- Cross member for the welded frame of a crate washer. It ties the two long sides together, and in nine places it carries a water tank.
- Datum: machine centreline and floor. Both ends meet flat, upright faces at 750 mm from the centreline. These faces are at least 50 mm high.
- Eleven members lie low, with their top at 180 mm, flush with the side rails. Four lie high, with their top at 760 mm; two of these bear hood posts close to their ends.
- Worst load: a flat-bottomed tank with 575 litres of water stands on three members 400 mm apart. Each takes 575 × 9.81 / 3 = 1,880 N, spread over its length, plus its share of the empty tank.
- Alkaline splashes at 65 °C and daily hosing; no water may be trapped.
- One design for all places, 600 a year.

One piece has to serve fifteen places, so I size it for the worst, under the fullest tank.

It is 50 × 50 × 2 mm square tube in stainless 304, sawn square to 1,500 mm. Both ends butt against the side faces and are TIG-welded all round, which also closes the tube against water. At 50 mm high it lies flush with the side rails, so a flat tank floor rests on it without packing.

Taken as simply supported, 1,880 N over 1,500 mm gives 1,880 × 1,500 / 8 = 352,500 N mm. The section modulus is 5,908 mm³, so the stress is 60 MPa. That leaves ample room for the empty tank's weight. The sag is about 3 mm.

The high members carry their posts near the ends, where they bend little, so they need no section of their own. The tube has no holes, and a saw is the only tool it needs.

The part in build123d (millimetres):

```python
"""Cross rail, drawn along z from one end; the machine's centreline is at z = 750, and +y points up from the floor."""

from build123d import *

HALF = 800
TUBE, TUBE_WALL = 50, 2
INNER = HALF - TUBE


def level(z=0):
    return Plane.XY.offset(z)


def pad(plane, w, h, length, r=0, at=((0, 0),), wall=0, mode=Mode.ADD):
    with BuildSketch(plane) as s:
        with Locations(*at):
            RectangleRounded(w, h, r) if r else Rectangle(w, h)
            if wall:
                Rectangle(w - 2 * wall, h - 2 * wall, mode=Mode.SUBTRACT)
    extrude(s.sketch, amount=length, dir=plane.z_dir, mode=mode)


length = 2 * INNER
w = TUBE
h = TUBE
wall = TUBE_WALL
mitres = (False, False)

with BuildPart() as p:
    pad(level(), w, h, length, r=wall, wall=wall)
    if mitres[0]:
        split(bisect_by=Plane((0, 0, w / 2), z_dir=(1, 0, 1)))
    if mitres[1]:
        split(bisect_by=Plane((0, 0, length - w / 2), z_dir=(1, 0, -1)))

result = p.part
```
